Upper deck of an eight-arm drone's hub, 200 a year, used outdoors in dry weather. Datum: hub centre, x forward.

- Eight arm brackets at 22.5 + 45k degrees: M3 threads at radius 146, 14 mm either side of the arm's line. The bottom deck aims them. The arms' roots swing up just outside radius 152.
- Eight M3 posts at radius 112, at 45k degrees; four M3 leg braces at (±16.5, ±143.4).
- Over each bracket a latch turns 65 degrees anticlockwise to open, on a 6 mm shoulder screw at radius 146. It has a 3.4 mm peg 8.5 mm from its pivot and a sprung 5 mm ball 16 mm from it, both on the hub side when shut. The deck must stop it and hold it at both ends.
- Mast: two M3 screws at (48, ±4). Switch: 7 mm thread at (-92, 0).
- Speed controllers, 44 x 26 mm, lie below at radius 94 under each arm's line; their plugs must be reachable.
- Each arm pushes inward with up to 230 N.

The deck is flat and carries its load in its own plane, so I rout it from 1.5 mm 7075-T6 sheet. A tapered lobe reaches out to each bracket and ends at radius 151.6, clear of the swinging arm root. A tab covers each pair of leg braces.

Eight windows open over the speed controllers for plugs and air. The webs between them are at least 31 mm wide. An arm pushes midway between two webs, so the rim outside its window must carry the push across to them. The rim is narrowest, 11.5 mm, at the window's outer corners, 10 mm to the side of a bracket screw. Half the push bends it there with about 115 x 10 x 6 / (1.5 x 11.5²) = 35 MPa, and its direct load adds about 115 / (11.5 x 1.5) = 7 MPa. 7075-T6 yields at about 500 MPa.

The latch needs no extra stop parts. Its peg runs in a 3.9 mm arc slot whose ends stop it at 0 and 65 degrees, and the ball drops into a 3.4 mm hole at each end.

Holes for brackets, posts and braces are 3.4 mm, so this deck settles on brackets that the lower one has already aimed. The mast's holes are closer, 3.2 mm, because they set its direction.

CAD program (CadQuery, mm):

```python
"""Top plate."""

import math
import cadquery as cq

M3_CLOSE = 3.2
M3_CLEAR = 3.4
ARMS, FIRST_ARM = 8, 22.5
STEP = 360 / ARMS
PIVOT_R = 160
HUB_Z = 397
TOP_T = 1.5
LOBE_W, LEG_TAB_W = 38, 48
POST_R = 112
BRACKET_BACK, BRACKET_FACE, BRACKET_SCREW_Y = -20, -8, 14
BRACKET_MID = (BRACKET_BACK + BRACKET_FACE) / 2
BOTTOM_R = PIVOT_R + BRACKET_FACE
TOP_R = BOTTOM_R - 0.4
LATCH_R = PIVOT_R + BRACKET_MID
LATCH_TURN = 65
LATCH_PIN = 6
LATCH_PLAY = 0.2
LATCH_AXIS_R = LATCH_R + LATCH_PLAY / 2  # its pull holds the bore against the screw
PEG_R, PEG_D, PEG_SLOT = 8.5, 3.4, 3.9
DETENT_R = 16
DETENT_HOLE = 3.4
SKID_Y = 225
SPLAY = 12
CAP_D = 26
SKID_Z = CAP_D / 2
LEG_AXIS_L = (HUB_Z - SKID_Z) / math.cos(math.radians(SPLAY))
LEG_TOP_Y = SKID_Y - LEG_AXIS_L * math.sin(math.radians(SPLAY))
SOCKET_SCREW_X = 16.5
MAST_X = 48
MAST_SCREWS = [(0, 4), (0, -4)]
SWITCH_X = -92
SWITCH_D = 7
SIDES = (1, -1)
EACH = range(ARMS)


def turned(point, angle):
    c, s = math.cos(math.radians(angle)), math.sin(math.radians(angle))
    return (point[0] * c - point[1] * s, point[0] * s + point[1] * c)


def azimuth(k):
    return FIRST_ARM + STEP * k


def at_arms(*points):
    return [turned(p, azimuth(k)) for k in EACH for p in points]


def rounded(points, radius):
    return cq.Sketch().polygon([*points, points[0]]).vertices().fillet(radius)


def petals(first, inner, outer, narrow, wide):
    corners = [(inner, -narrow / 2), (outer, -wide / 2), (outer, wide / 2), (inner, narrow / 2)]
    return [rounded([turned(p, first + STEP * k) for p in corners], 5) for k in EACH]


def arc_slot(radius, width, start, end):
    inner, outer, middle = radius - width / 2, radius + width / 2, (start + end) / 2
    return (
        cq.Workplane("XY")
        .moveTo(*turned((outer, 0), start))
        .threePointArc(turned((outer, 0), middle), turned((outer, 0), end))
        .threePointArc(turned((radius, width / 2), end), turned((inner, 0), end))
        .threePointArc(turned((inner, 0), middle), turned((inner, 0), start))
        .threePointArc(turned((radius, -width / 2), start), turned((outer, 0), start))
        .close()
        .extrude(TOP_T)
    )


BRACKET_SCREWS = at_arms((LATCH_R, -BRACKET_SCREW_Y), (LATCH_R, BRACKET_SCREW_Y))
POSTS = [turned((POST_R, 0), STEP * k) for k in EACH]
BRACES = [(x * SOCKET_SCREW_X, y * LEG_TOP_Y) for y in SIDES for x in SIDES]


def hub_outline(lobe, tab_y):
    """A lobe at each arm, scalloped between them, and a tab over each leg."""
    corners = [p for p in at_arms(*lobe, *[(x, -y) for x, y in lobe]) if abs(p[0]) > LEG_TAB_W / 2 + 10]
    corners += [(x * LEG_TAB_W / 2, y * tab_y) for x in SIDES for y in SIDES]
    return rounded(sorted(corners, key=lambda p: math.atan2(p[1], p[0])), 4)


spare = math.degrees((PEG_SLOT - PEG_D) / 2 / PEG_R)
detents = [turned((-DETENT_R, 0), angle) for angle in (0, LATCH_TURN)]
outline = hub_outline(((128, 27), (TOP_R, LOBE_W / 2)), LEG_TOP_Y + 7)
windows = cq.Workplane("XY").placeSketch(*petals(FIRST_ARM, 58, 120, 14, 48)).extrude(TOP_T)
# each latch's peg runs in an arc whose ends are its stops
peg_slot = arc_slot(PEG_R, PEG_SLOT, 180 + spare, 180 + LATCH_TURN - spare).val()

plate = (
    cq.Workplane("XY")
    .placeSketch(outline)
    .extrude(TOP_T)
    .cut(windows)
    .polarArray(LATCH_AXIS_R, FIRST_ARM, 360, ARMS)
    .eachpoint(lambda loc: peg_slot.moved(loc), combine="cut")
    .pushPoints(BRACKET_SCREWS + POSTS + BRACES)
    .circle(M3_CLEAR / 2)
    .cutThruAll()
    .pushPoints(at_arms((LATCH_R, 0)))
    .circle(LATCH_PIN / 2 + 0.2)
    .cutThruAll()
    # its ball clicks into one hole when it is shut and into another when it is open
    .pushPoints(at_arms(*[(LATCH_AXIS_R + x, y) for x, y in detents]))
    .circle(DETENT_HOLE / 2)
    .cutThruAll()
    .pushPoints([(MAST_X + x, y) for x, y in MAST_SCREWS])
    .circle(M3_CLOSE / 2)
    .cutThruAll()
    .pushPoints([(SWITCH_X, 0)])
    .circle(SWITCH_D / 2 + 0.1)
    .cutThruAll()
)

result = plate
```
